A toy controller sends and receives infrared light through one end of its case, and needs a cover there that hides the electronics. Take the case's end face and its seam as datum. The opening is 48 mm wide and runs from the seam up to the top face at 16 mm, then back over that face by 4.4 mm, and by 8 mm over the middle 8 mm. The case's walls are 1.5 mm thick. Inside, a tray's rim, 1.6 to 2.7 mm behind the end face, stands 1.8 mm above the seam, and the circuit board's edge is 3.9 mm behind the end face. The cover is laid in before the board and tray close the case, and must stay in when children push on it. 100,000 a year.

Tinted polycarbonate passes infrared but looks nearly black, and it stands knocks. The window fills its opening with 0.05 mm to spare on each side: an end wall, 1.4 mm thick at its foot and 2.85 mm where the flange backs it, a band that turns over on to the top face, and a tab in the middle.

No screw or glue is needed. A 1.2 mm flange, 50.4 mm wide, lies behind the case's end wall and overlaps it by 1.2 mm on each side, so the window cannot be pulled out. The tray's rim, 0.1 mm below the flange, keeps it from dropping. Pushed in, its band meets the edge of the top face after 0.05 mm, and its foot the tray's rim after 0.1 mm. The flange ends 2.95 mm behind the end face, clear of the board.

A shallow bulge, 8 mm wide and 0.7 mm proud, marks the sender. The injection mould opens square to the end face, so the band and tab have draft along their length. The gate sits on the flange, where nobody sees its mark.

The part in FreeCAD (millimetres):

```python
"""Infrared window, drawn in its place in the case: the origin is the middle of the case's underside, the seam is at z = 19.2 and the end face at y = 47.9."""

import math

import FreeCAD as App
import Part
from FreeCAD import Vector

PITCH = 8
PLAY = 0.1  # clearance; half of it at each side of the opening
PLATE = 3.2
DRAFT = 0.6
CASE_L = 12 * PITCH - 2 * PLAY
CASE_H = 11 * PLATE
SEAM = 6 * PLATE
CASE_WALL = 1.5
FIELD = 6 * PITCH  # width of the opening
FLANGE = 1.2
WINDOW_WRAP = 4.4
WINDOW_TAB = 8
WINDOW_FLANGE_Y = 45.55
BOARD_Z = 21

face, back, wide = CASE_L / 2 - PLAY, CASE_L / 2 - CASE_WALL, FIELD - PLAY


def section(width, y, inset):
    """Upright rectangle under the top of the case, drawn in by inset on all sides."""
    x = width / 2 - inset
    low, high = CASE_H - CASE_WALL + inset, CASE_H - inset
    return Part.makePolygon([Vector(-x, y, low), Vector(x, y, low), Vector(x, y, high), Vector(-x, y, high), Vector(-x, y, low)])


solids = []
for width, wrap in ((wide, WINDOW_WRAP), (WINDOW_TAB - PLAY, WINDOW_TAB)):  # the band and the tab in the controller's face
    depth = wrap - CASE_WALL - PLAY / 2
    inset = depth * math.tan(math.radians(2 * DRAFT))
    solids.append(Part.makeLoft([section(width, back, 0), section(width, back - depth, inset)], True, True))

solids.append(Part.makeBox(wide, face - back, CASE_H - SEAM, Vector(-wide / 2, back, SEAM)))

# a plate that backs the window's end wall, then the flange behind the case's
plate_t = back - WINDOW_FLANGE_Y + FLANGE / 2
solids.append(Part.makeBox(wide, plate_t, CASE_H - BOARD_Z - 1, Vector(-wide / 2, back - plate_t, BOARD_Z + PLAY)))
flange_w = FIELD + 2 * FLANGE
solids.append(Part.makeBox(flange_w, FLANGE, CASE_H - CASE_WALL - BOARD_Z - 0.7,
                           Vector(-flange_w / 2, WINDOW_FLANGE_Y - FLANGE / 2, BOARD_Z + PLAY)))

# the bulge over the sender
left, right = Vector(-WINDOW_TAB / 2, face, SEAM), Vector(WINDOW_TAB / 2, face, SEAM)
bulge = Part.Arc(left, Vector(0, face + 0.7, SEAM), right).toShape()
outline = Part.Wire([bulge, Part.LineSegment(right, left).toShape()])
solids.append(Part.Face(outline).extrude(Vector(0, 0, CASE_H - SEAM)))

part = solids[0]
for solid in solids[1:]:
    part = part.fuse(solid).removeSplitter()

result = part
Part.show(result)
```
